Background: an undriven rover wheel runs on an arm that reaches forward from under the floor. The foot joins this arm to the floor and comes off with it for repair.

From the midpoint between the bolts, x forward, y toward the wheel:
- M6 bolts at x = ±10, without washers.
- Arm of rigid PVC, 6 thick, from y = 16 to 22. A tongue 26 long, centred on x = 0, passes through the foot into the floor. The arm leaves a gap 2 high under the floor, from x = −20 to 22.
- Two braces, rigid PVC 2 thick, with outer faces at x = ±20. Each has a tongue 8 long centred on y = 5.
- The wheel pushes up with 4 N at x = 38, y = 55.
- 200 a year, the same piece left and right.

The gap over the arm is 2 mm, so the foot is 2 mm sheet: rigid PVC, routed, and solvent-cemented to the arm and braces.

The arm's tongue passes through a closed slot 6.3 wide and 28 long. 6 mm PVC sheet can run nearly 0.3 over, and the thickest arm just enters; a slot 6.1 wide would be nearly 0.2 too narrow for it. Sheet can run as much under, which leaves nearly 0.6 of play, so the cement is a gap-filling PVC one, rated for gaps of 0.6. The extra length takes the cutter's corner radii. I carry the sheet 2.85 mm past the slot on the wheel's side, so that the foot grips the arm on both faces.

The foot is 40 long, which puts the braces right at its ends. A closed slot there would leave no sheet outside it, so each brace sits in an open notch 2 deep, flush with the end.

Inboard the plate runs 8 mm past the bolt line, which leaves 4.7 mm beside the 6.6 holes. Overall it is 40 × 33. It is symmetrical about x = 0, so half a turn makes it the other side's foot.

The part in CadQuery (millimetres):

```python
"""Idler foot. Its origin is midway between its bolts; +y points to the wheel."""

import cadquery as cq

SHEET = 2
FIT = 0.3  # play in the arm's cemented slot, which takes 6 mm sheet at its thickest
M6_CLEAR = 6.6
TENON_L = 26
GUSSET_TENON_L = 8
MORTISE_R = 1
GUSSET = 22
ARM_Y = 62
ARM_T = 6
IDLER_FOOT_L, IDLER_FOOT_W, IDLER_FOOT_Y = 40, 33, 38
IDLER_BOLT_PITCH, IDLER_BOLT_Y = 20, 46


def mortise(length, width):
    """For a tenon of that length along x; the cutter's round corners lie beyond it."""
    return (
        cq.Workplane("XY")
        .box(length + 2 * MORTISE_R, width, SHEET, centered=(True, True, False))
        .edges("|Z")
        .fillet(MORTISE_R)
    )


arm = ARM_Y - IDLER_BOLT_Y
notch = mortise(GUSSET_TENON_L, 2 * SHEET).rotate((0, 0, 0), (0, 0, 1), 90)

foot = (
    cq.Workplane("XY")
    .box(IDLER_FOOT_L, IDLER_FOOT_W, SHEET, centered=(True, False, False))
    .translate((0, IDLER_FOOT_Y - IDLER_BOLT_Y, 0))
    .cut(mortise(TENON_L, ARM_T + FIT).translate((0, arm + ARM_T / 2, 0)))
)
for x in (-IDLER_FOOT_L / 2, IDLER_FOOT_L / 2):  # open notches for the gussets
    foot = foot.cut(notch.translate((x, arm - GUSSET / 2, 0)))

foot = (
    foot.faces(">Z")
    .workplane(origin=(0, 0, 0))
    .rarray(IDLER_BOLT_PITCH, 1, 2, 1)
    .hole(M6_CLEAR)
)

result = foot
```
